Design the wiper that keeps dust and fine chips out of a linear bushing, and grease in. Its back face is z = 0, and z points out of the bushing.

The back rests on a steel ring with a 26.9 mm bore. The sleeve around it is 29.2 mm across, with an undercut of 29.9 mm from z = 0.5 to 1.2; its end face is at z = 1.9, and nothing may stand out past that. A steel washer, 27.6 by 23.6 by 0.3 mm, is already settled and lies flush in the back as stiffening. The 20 mm shaft slides both ways and doesn't turn.

Each wiper may drag with 2 N at most. There is no pressure to hold. It goes in with one push from outside and must stay put. Grease, -20 to 80 °C, 100,000 a year.

Nitrile rubber stands the grease and the heat, and at -20 °C it is stiffer but still bends. It is compression moulded straight onto the washer, which keeps it from shrinking.

A bead round the rim holds it in. Free, it is 30.4 mm across, so the 29.9 mm undercut squeezes it 0.25 mm a side. Its inner flank is a cone that leads it through the mouth, and its outer face is square and catches behind it.

The lip is 19.7 mm across, 0.3 under the shaft, and points outward so that it pushes dirt away. Drag depends on how easily the lip gives. A groove 0.9 mm deep in the front face leaves a neck 0.4 mm thick as a hinge; I estimate about 1 N of drag on a dry shaft at room temperature, still to be measured, and at -20 °C too. In that cold even a low-temperature grade of nitrile can be twice as stiff, and the lip shrinks about 0.1 mm tighter on the shaft: 1 x 2 x 0.4 / 0.3 = 2.7 N, over the 2 N. So as drawn the wiper probably drags too much there. It needs such a grade and a groove 1 mm deep, which leaves a 0.3 mm neck that bends with (0.3 / 0.4)³ = 0.42 of the force. The lip ends in a 0.3 mm flat, not a feather edge, so that it moulds cleanly. At 1.6 mm thick, the seal sits 0.3 mm below the sleeve's end.

The model, in OpenSCAD:

```openscad
// Seal. Bead and lip at their free size. The back lies on z = 0, with room for the washer; the lip points outward, to +z.

$fn = 192;

SHAFT_D = 20;
MOUTH_D = 29.2;
SHOULDER_W = 0.5;  // of the mouth's diameter, between the ring's groove and the seal's
UNDERCUT_D = 29.9;  // holds the seal's bead; too narrow for the ring to drop in
UNDERCUT_W = 0.7;
SEAL_T = 1.6;
BEAD_D = UNDERCUT_D + 0.5;  // free size
BEAD_LAND = 0.25;
BEAD_TOP = SHOULDER_W + UNDERCUT_W - 0.05;  // above the seal's back
SEAL_FACE_BORE = 22.4;
LIP_D = SHAFT_D - 0.3;
LIP_W = 0.8;
LIP_LAND = 0.3;
LIP_BACK_D = 21.2;
LIP_GROOVE_W = 0.3;  // the lip hinges on the thin neck under this groove
LIP_GROOVE_DEPTH = 0.9;
WASHER_D = 27.6;
WASHER_T = 0.3;

bead = BEAD_D / 2;
face = SEAL_FACE_BORE / 2;
lip = LIP_D / 2;
floor_z = SEAL_T - LIP_GROOVE_DEPTH;
groove = (face + lip + LIP_W) / 2;

module seal() {
    rotate_extrude()
        polygon([
            [WASHER_D / 2, WASHER_T], [WASHER_D / 2, 0], [MOUTH_D / 2, 0], [MOUTH_D / 2, SHOULDER_W],
            [bead, BEAD_TOP - BEAD_LAND], [bead, BEAD_TOP], [MOUTH_D / 2, BEAD_TOP], [MOUTH_D / 2, SEAL_T], [face, SEAL_T],
            [groove + LIP_GROOVE_W / 2, floor_z], [groove - LIP_GROOVE_W / 2, floor_z],
            [lip + LIP_W, SEAL_T], [lip, SEAL_T], [lip, SEAL_T - LIP_LAND], [LIP_BACK_D / 2, WASHER_T]
        ]);
}

seal();
```
